A carbon brush, 3.9 × 9.9 mm in section and 18 mm long, must slide radially onto a 30 mm commutator while this part guides it and takes its current, 3.6 A continuous and 17 A at peak. By distance from the shaft axis, an insulating holder is moulded round the part from 25 to 43.8 mm, a contact plate is pressed on its outer end at 44 mm with about 310 N, and a spring clip 4.6 mm wide grips it at 22 mm across a thickness of 5.2 mm. Twelve thousand a year are needed, for a motor that runs hot and collects carbon dust inside.

Guide and conductor in one piece points to brass, and the shape is a plain rectangular tube: C260, sawn to 27.5 mm, notched by milling and tumbled to take off the burrs. The bore of 10 × 4 mm gives the brush 0.1 mm of play each way. Walls are 1 mm.

From 44 mm the sleeve reaches in to 16.5 mm, so it ends 1.5 mm above the commutator and supports the brush close to its track.

One notch, 4 mm wide and 0.4 mm deep, lies 8 mm below the outer end. The holder's moulding fills it, which keys the sleeve against the 310 N thrust; a smooth tube would rely on adhesion alone. Two more notches lie opposite each other at the clip's place, 5 mm wide. They leave 5.2 mm between them and keep the clip from creeping along the sleeve.

The model, in CadQuery:

```python
"""Brush sleeve. Guides the brush and carries its current; the outer notch keys it into the holder against the contact plate's thrust, and the inner two seat the clip. The origin is at the outer end, 44 mm from the shaft axis, and z points away from the shaft."""

import cadquery as cq

RECESS_R = 42
BRUSH_A = 10
BRUSH_T = 4
SLEEVE_WALL, SLEEVE_L, SLEEVE_TOP = 1, 27.5, 2
NOTCH_Z, NOTCH_W, NOTCH_DEPTH = 8, 4, 0.4
CLIP_R, CLIP_BAND = 22, 4.6
CLIP_PLAY = 0.4

sleeve = (
    cq.Workplane("XY")
    .rect(BRUSH_A + 2 * SLEEVE_WALL, BRUSH_T + 2 * SLEEVE_WALL)
    .extrude(-SLEEVE_L)
    .edges("|Z")
    .fillet(SLEEVE_WALL)
    .faces(">Z")
    .workplane(origin=(0, 0, 0))
    .rect(BRUSH_A, BRUSH_T)
    .cutThruAll()
)

notch = (
    cq.Workplane("XY")
    .box(2 * BRUSH_A, 2 * NOTCH_DEPTH, NOTCH_W)
    .translate((0, BRUSH_T / 2 + SLEEVE_WALL, -NOTCH_Z))
)
clip_notches = (
    cq.Workplane("XY", origin=(0, 0, CLIP_R - RECESS_R - SLEEVE_TOP))
    .rarray(1, BRUSH_T + 2 * SLEEVE_WALL, 1, 2)
    .box(2 * BRUSH_A, 2 * NOTCH_DEPTH, CLIP_BAND + CLIP_PLAY)
)

result = sleeve.cut(notch).cut(clip_notches)
```
